- Purpose: carry the two servos that swing a robot claw's fingers, under the claw's deck.
- Datum: middle of the deck's underside. x points to the servos' output side, z up.
- Deck: 3 mm thick, 50 mm square, with 2.5 mm holes at (-17.5, 0) and (-8.5, 0), screwed from above.
- Servo outputs: parallel to x, at y = ±22, z = -8.5. The undersides of the mounting tabs lie at x = -4.7.
- Servo body: 22.8 x 12 mm, reaching 20.2 mm behind the tabs, with its middle 5.5 mm inward of the output. Tab holes are 27.8 mm apart.
- Leads leave the bodies' outer ends near the back and can't be unplugged from the servo.
- Torque: 0.3 N m at stall, about x.
- Dry indoor use. Quantity: one a year.

Each servo comes with its lead attached, so a closed window would mean threading the plug through. The holder is a block with two slots open at the bottom, and the servos slide in from below, leads and all.

- It is 68 mm wide, 17 mm high and 20.3 mm deep, which just covers the bodies. The slots are 23.2 mm wide, 0.4 mm more than a servo.
- Between the slots stands a 9.8 mm web. It takes both inner tab screws and the two screws from the deck.
- All screw holes are 1.7 mm pilots for 2.2 mm tapping screws. At stall a pair of tab screws carries 300 / 27.8 = 11 N each.
- The outer posts are notched over the last 9 mm at the back, 11.5 mm up from the bottom, as a way out for the leads.

It is printed in PETG on its front face. The slots then stand upright and need no support, and the servos' torque bends the block along its layers.

The part in CadQuery (millimetres):

```python
"""Servo holder. Its origin lies in the front face, midway between the pivots. The servos go in from below, with their leads."""

import cadquery as cq

TAP_PILOT = 1.7
TAP_DEPTH = 9
HOLDER_X, HOLDER_L, HOLDER_W, HOLDER_H = -4.7, 20.3, 68, 17  # its front face carries the servos' tabs
HOLDER_SCREWS = [(-17.5, 0), (-8.5, 0)]
LEAD_NOTCH = (9, 11.5)
PIVOT_Y = 22
SERVO_L = 22.8
SERVO_W = 12
SERVO_END = 5.9
TAB_PITCH = 27.8
SERVO_PLAY = 0.4
SERVO_MIDDLE = SERVO_END - SERVO_L / 2

holder = (
    cq.Workplane("XY", origin=(-HOLDER_L, 0, 0))
    .box(HOLDER_L, HOLDER_W, HOLDER_H, centered=(False, True, True))
    .edges("|X")
    .fillet(2)
)

# MG92B body and tab holes
servos = (
    cq.Workplane("YZ", origin=(0, 0, (SERVO_W + SERVO_PLAY - HOLDER_H) / 2))
    .rarray(2 * (PIVOT_Y + SERVO_MIDDLE), 1, 2, 1)
    .rect(SERVO_L + SERVO_PLAY, HOLDER_H)
    .extrude(-HOLDER_L)
)
tab_holes = (
    cq.Workplane("YZ")
    .pushPoints([
        (side * (PIVOT_Y + SERVO_MIDDLE) + end * TAB_PITCH / 2, 0)
        for side in (-1, 1)
        for end in (-1, 1)
    ])
    .circle(TAP_PILOT / 2)
    .extrude(-HOLDER_L)
)

# ways out for the leads
lead_notches = (
    cq.Workplane("XY", origin=(-HOLDER_L, 0, -HOLDER_H / 2))
    .rarray(1, HOLDER_W, 1, 2)
    .box(LEAD_NOTCH[0], HOLDER_W - 2 * PIVOT_Y, LEAD_NOTCH[1], centered=(False, True, False))
)

screw_holes = (
    cq.Workplane("XY", origin=(0, 0, HOLDER_H / 2))
    .pushPoints([(x - HOLDER_X, y) for x, y in HOLDER_SCREWS])
    .circle(TAP_PILOT / 2)
    .extrude(-(TAP_DEPTH - 1.5))
)

result = holder.cut(servos).cut(tab_holes).cut(lead_notches).cut(screw_holes)
```
